We need the floor of a 105 kg (laden) indoor transport robot, 300 a year. Everything is located from it. Datum: its centre, front toward -y; its top is 33 mm above the floor.

- Skin: 500 mm square inside, corner radius 105; M4 screws from below at (±96, -240), (±240, ±96), (±132, 240).
- Four casters at (±165, ±170), each sweeping a 117 mm circle through the plate. Their seats take four M5 on 152 x 30, long side across the corner, turned 45° at the front and 35° at the rear.
- Tyres 165 x 45 at x = ±195, axle 82.5 above the floor, moving ±12. Brakes, 94 across, fill x = 152 to 171 on the same axles.
- Suspension posts with 12 mm spigots at (±133, ±60), which must stand true; M6 rubber stops at (±133, 0).
- Frame walls: M5 at (±87, ±45) and (±87, ±135).
- Battery stop: M5 at (±35, -62). Computer: M4 at (±66, -125 ±38).
- Cooling air enters at the front.

The plate ties casters, walls and wheel posts together, and it is full of large holes, so I choose S355, 6 mm thick. That also gives an M5 thread seven turns, and no nuts are needed below.

It is 498 mm square, 1 mm inside the skin all round. The caster holes are 122 across, 2.5 mm clear of the sweep. They leave only about 11 mm of rim at the corners; the caster seats bridge that weak place.

With the wheel 12 mm down, the tyre's chord at the plate's top is 147 mm, so its well is 158 long. The brake dips through the plate too, with a chord of 57, and gets a well 68 long that runs into the tyre's.

The outline, wells and eleven air slots are laser cut. Threads are drilled and tapped. The four post holes are reamed to 12 H7, since they set the posts' position. Powder coat covers the rest, except a ring 20 mm across round each post hole on both faces: the posts' shoulders and their screws' washers must bear on bare steel, or the posts won't stay true.

CAD program (build123d, mm):

```python
"""Base plate. Its underside lies at z = 0, which is 27 above the floor."""

import math
from functools import cache
from build123d import *

BASE, CORNER = 500, 105  # the skin's outside in plan, 214 above the floor; it widens downward
WALL, DRAFT = 3, 1  # draft on the upright walls
SILL = 33  # top of the base plate
SEAM = 214
BLOCK_HOLE = 10
BLOCK_ALONG = 96
BLOCK_AT_DOOR = 132
BASE_T, BASE_INSET = 6, 1
FRAME_X = 104
FRAME_L = 340
CASTER_X = 165
CASTER_Y = 170
CASTER_ROOM = 122
SEAT_HOLE_X = 76
SEAT_ANGLES = (45, -35)
BATTERY = (154, 215, 93)
BATTERY_SHEET = 2
PAD_GAP = 2
WHEEL_W = 45
TRACK = 390
WHEEL_GAP, WHEEL_WELL_L, BRAKE_WELL_L = (7.5, 3), 158, 68  # inside and outside the tyre; the screw heads on the wheel's inner face pass the base plate by 5
BRAKE_L = 19
POST_X = 133
POST_PITCH = 120
POST_SPIGOT = (12, 5.5)
CAP_X = 137
CAP_W = 30
COMPUTER, COMPUTER_AT = (120, 100, 42), (0, -125)
EAR = 12
CLEAR = {3: 3.4, 4: 4.5, 5: 5.5, 6: 6.6, 8: 9}
SLOPE = math.tan(math.radians(DRAFT))
CORNER_AT = BASE / 2 - CORNER
BATTERY_FRONT = FRAME_L / 2 - BATTERY[1]
STOP_Y = BATTERY_FRONT - PAD_GAP
SIDES = (1, -1)  # left, right


def square(a, b):
    return [(sx * a, sy * b) for sy in (-1, 1) for sx in SIDES]


def moved(points, x, y, angle=0):
    c, s = math.cos(math.radians(angle)), math.sin(math.radians(angle))
    return [(x + c * u - s * v, y + s * u + c * v) for u, v in points]


def ear_holes(size, count=2):
    """Fixing holes in the ears of a bought case."""
    return square(size[0] / 2 + EAR / 2, size[1] / 2 - EAR) if count == 4 else [(s * (size[0] / 2 + EAR / 2), 0) for s in SIDES]


def half_width(z):
    """The skin's half width at height z."""
    return BASE / 2 + (SEAM - z) * SLOPE


def blocks_at(z):
    return [Rot(0, 0, heading) * Pos(s * (BLOCK_AT_DOOR if heading == 180 else BLOCK_ALONG), WALL - half_width(z), z) for heading in (0, 90, 180, 270) for s in SIDES]


def block_holes(z):
    return [tuple((at * Pos(0, BLOCK_HOLE)).position)[:2] for at in blocks_at(z)]


CASTERS = square(CASTER_X, CASTER_Y)
SEAT_TURNS = [s * angle for angle in SEAT_ANGLES for s in SIDES]
SEAT_HOLES = square(SEAT_HOLE_X, 15)
SEAT_SCREWS = [p for at, turn in zip(CASTERS, SEAT_TURNS) for p in moved(SEAT_HOLES, *at, turn)]
FOOT_X, FOOT_YS = FRAME_X - 17, (-135, -45, 45, 135)
FRAME_SCREWS = [(s * FOOT_X, y) for s in SIDES for y in FOOT_YS]
POST_YS = (-POST_PITCH / 2, POST_PITCH / 2)
POSTS = [(s * POST_X, y) for s in SIDES for y in POST_YS]
DROOP_BUFFERS = [(s * POST_X, 0) for s in SIDES]
STOP_HOLES = [(s * 35, -BATTERY_SHEET - 13) for s in SIDES]
STOP_SCREWS = moved(STOP_HOLES, 0, STOP_Y)
COMPUTER_SCREWS = moved(ear_holes(COMPUTER, 4), *COMPUTER_AT)
FLIP = Rot(180, 0, 0)


def level(points, z, down=False, on=Location()):
    """Places at the points, at height z of the place `on`; screws there point up if `down`."""
    return [on * Pos(x, y, z) * (FLIP if down else Location()) for x, y in points]


CUT = Mode.SUBTRACT


def pad(w, l, r, z0, z1, at=((0, 0),), mode=Mode.ADD, on=Location(), taper=0):
    with BuildSketch(Plane(on * Pos(0, 0, z0))) as outline:
        with Locations(*at):
            RectangleRounded(w, l, r)
    extrude(outline.sketch, abs(z1 - z0), dir=Plane(on).z_dir * math.copysign(1, z1 - z0), taper=taper, mode=mode)


def slots(length, width, z0, z1, at=((0, 0),), angle=0, mode=CUT, on=Location()):
    with BuildSketch(Plane(on * Pos(0, 0, z0))) as outline:
        with Locations(*at):
            SlotOverall(length, width, rotation=angle)
    extrude(outline.sketch, z1 - z0, dir=Plane(on).z_dir, mode=mode)


def posts(d, z0, z1, at=((0, 0),), mode=Mode.ADD, on=Location()):
    with Locations(*level(at, (z0 + z1) / 2, on=on)):
        Cylinder(d / 2, abs(z1 - z0), mode=mode)


def holes(d, z0, z1, at=((0, 0),), on=Location()):
    posts(d, z0, z1, at, CUT, on)


@cache
def make_base_plate():
    edge = BASE - 2 * BASE_INSET
    with BuildPart() as plate:
        pad(edge, edge, edge / 2 - CORNER_AT, 0, BASE_T)
        pad(WHEEL_W + sum(WHEEL_GAP), WHEEL_WELL_L, 8, 0, BASE_T, [(s * (TRACK + WHEEL_GAP[1] - WHEEL_GAP[0]) / 2, 0) for s in SIDES], CUT)
        pad(2 * BRAKE_L + 6, BRAKE_WELL_L, 6, 0, BASE_T, [(s * (CAP_X + CAP_W / 2 + BRAKE_L), 0) for s in SIDES], CUT)  # the brakes dip in here
        holes(CASTER_ROOM, 0, BASE_T, CASTERS)
        slots(24, 6, 0, BASE_T, [(12 * k, -214) for k in range(-5, 6)], 90)  # air inlet
        holes(6, 0, BASE_T, DROOP_BUFFERS)
        holes(5, 0, BASE_T, SEAT_SCREWS + FRAME_SCREWS + STOP_SCREWS)
        holes(4, 0, BASE_T, COMPUTER_SCREWS)
        holes(POST_SPIGOT[0], 0, BASE_T, POSTS)  # H7
        holes(CLEAR[4], 0, BASE_T, block_holes(SILL))
    return plate.part


result = make_base_plate()
```
